- Stiffens the soft, two-lobed tail fin of a swimming robot and swings it up and down.
- Datum: the drive shaft's axis on the centre line. Sizes are aft and across.
- Clamped on an arm from 13 to 33 aft, by M3 screws at 18 and 28. With its packing it fills 4.5 mm.
- A fixed hood starts 11 to one side of the centre line and reaches 26.5 aft.
- The fin is 184 wide. Its trailing edge lies 117 aft in the middle, 128 at the lobes and 85 at the outer sides. Both lobes need support close to their edges.
- Travel is 55° up and down; a blocked fin loads it with 4.9 N m.
- Pool water. Five a year.

A full plate would support the lobes too, but adds weight at the robot's far end. This one is an open branch shape, routed in one piece from 2.5 mm sheet.

The stem is 16 mm wide at the clamp and passes the hood with 3 mm to spare. If one branch's tip alone is blocked, its root sees 4,900 / 90 × 80 / (10.3 × 2.5² / 6) = 406 MPa. That rules out 6061 and leaves a margin in 7075, which yields near 500.

Two straight branches leave the stem beyond the hood and taper from 11 to 5 mm. They end 76 mm to each side in 16 mm cross pieces, which spread the load on the silicone. Two curved branches reach about 110 mm aft and support the lobes' rear.

Inside corners have 2 mm radii, which lower the stress and suit a small cutter.

The model, in build123d:

```python
"""Caudal skeleton. A stem, two straight branches that end in cross pieces, and two curved ones."""

import math
from build123d import *

RAY_ROOT = 13
RAY_KNEE = 36
RAY_W = 18
RAY_HOLES = (18, 28)
SKELETON_T = 2.5
BRANCH_ROOT, BRANCH_TIP, FORK_X = 36, (90, 76), 80
CLEAR = {3: 3.4, 4: 4.5, 8: 8.2}  # clearance holes


def inside_corners(face):
    """The corners round which more than half of the room is material."""
    ring = [Vector(0.3, 0).rotate(Axis.Z, a) for a in range(5, 360, 10)]
    return [v for v in face.vertices() if sum(face.is_inside(Vector(v) + step) for step in ring) > 20]


run = Vector(BRANCH_TIP[0] - BRANCH_ROOT, BRANCH_TIP[1])
angle = math.degrees(math.atan2(run.Y, run.X))
with BuildPart() as part:
    with BuildSketch() as plan:
        Polygon((RAY_ROOT, 0), (FORK_X + 4, 0), (FORK_X + 4, 4), (RAY_KNEE, RAY_W / 2 - 1), (RAY_ROOT, RAY_W / 2 - 1), align=None)
        with Locations(Location((BRANCH_ROOT, 0), angle)):
            Polygon((3, -5.5), (run.length, -2.5), (run.length, 2.5), (3, 5.5), align=None)
            with Locations((run.length, 0)):
                SlotOverall(16, 4.5, rotation=90)
        with BuildLine():
            inner = Line((FORK_X + 4, 0), (FORK_X + 22, 22))
            sweep_in = TangentArc(inner @ 1, (FORK_X + 30, 51), tangent=inner % 1)
            outer = Line((FORK_X - 7, 0), (FORK_X + 17, 25))
            sweep_out = TangentArc(outer @ 1, (FORK_X + 26, 51), tangent=outer % 1)
            ThreePointArc(sweep_in @ 1, (FORK_X + 28, 53), sweep_out @ 1)
            Line(inner @ 0, outer @ 0)
        make_face()
        split(bisect_by=Plane.XZ, keep=Keep.BOTTOM)
        mirror(about=Plane.XZ)
        fillet(inside_corners(plan.face()), 2)
        fillet(plan.vertices().group_by(Axis.X)[0], 2)
        with Locations(*[(x, 0) for x in RAY_HOLES]):
            Circle(CLEAR[3] / 2, mode=Mode.SUBTRACT)
    extrude(amount=SKELETON_T / 2, both=True)

result = part.part
```
